The end plates of a robot's floor track carry foam buffers that stop a runaway carriage. Each plate is screwed to the ends of two hollow beams, and this part gives the screws something to hold in.

- The beam is a mild steel square tube, 100 outside with a 5 wall and inside corners of radius 5. The part is welded into its open end and must not stand out of it.
- End plate: 8 thick, with four M8 screws on a 66 square about the tube's axis. They reach 12 behind the plate.
- In a crash a buffer pushes the plate outward with up to 5 kN, 104 above the tube's axis.
- 240 are needed a year.

The crash load tries to peel the plate off the beam about the tube's lower edge, 154 below the buffer. That is 5 × 154 = 770 N m. The upper two screws, 83 above that edge, take most of it, about 4.5 kN each.

A 12 mm S235 plate gives M8 threads nine turns, one and a half diameters, which carries that easily and uses the screws' full reach. It also welds to the tube without trouble. But the weld can be laid only from outside, where the end plate must lie flat. On a square edge the bead would hold the plate off, and dressing would grind it away. So the cap's outer edge has a 4 mm chamfer all round, ground by hand before welding, and the weld that fills it is dressed flush with the tube's end. Along the top edge alone that leaves 4 × 80 = 320 mm² of weld, on which the upper screws' 9 kN put only 28 N/mm². The cap is the same left and right, so the chamfer can face outward at either end of a beam.

The outline is laser-cut 89.4 square with 5 mm corners. The tube is nominally 90 inside, so there the cap slides in. But the mill's tolerances, about 0.8 on the outside and 0.5 on each wall, can bring the inside down to 88.2, which is 1.2 too tight for the cap, and a welded tube's seam stands up inside. So the seam is ground away 12 deep, and a cap that jams is ground at its top, sides and corners until it slides in. The chamfer is ground only then, or it could lose 1.2 of its 4. The cap stands on the tube's floor while it is welded, which locates its height, and the 0.6 of play is left at the top. The hole pattern is therefore 0.3 above the plate's own middle, on the tube's axis. The threads are cut after welding, when heat can no longer move them.

CAD program (CadQuery, mm):

```python
"""Beam cap. It stands on the tube's floor for welding, with its chamfer outward; its threads are cut afterwards."""

import cadquery as cq

BEAM = 100
BEAM_WALL = 5
BEAM_R = 10
CAP_T, CAP_PITCH, CAP_PLAY = 12, 66, 0.6  # tapped plates in the beams' ends
CAP_GROOVE = 4  # chamfer round a cap's outer face, for a weld that is dressed flush

size = BEAM - 2 * BEAM_WALL - CAP_PLAY

cap = (
    cq.Workplane("XY", origin=(0, -CAP_PLAY / 2, 0))
    .rect(size, size)
    .extrude(CAP_T)
    .edges("|Z")
    .fillet(BEAM_R - BEAM_WALL)
    .faces(">Z")
    .edges()
    .chamfer(CAP_GROOVE)
    .faces(">Z")
    .workplane(origin=(0, 0, CAP_T))
    .rarray(CAP_PITCH, CAP_PITCH, 2, 2)
    .hole(8)
)

result = cap
```
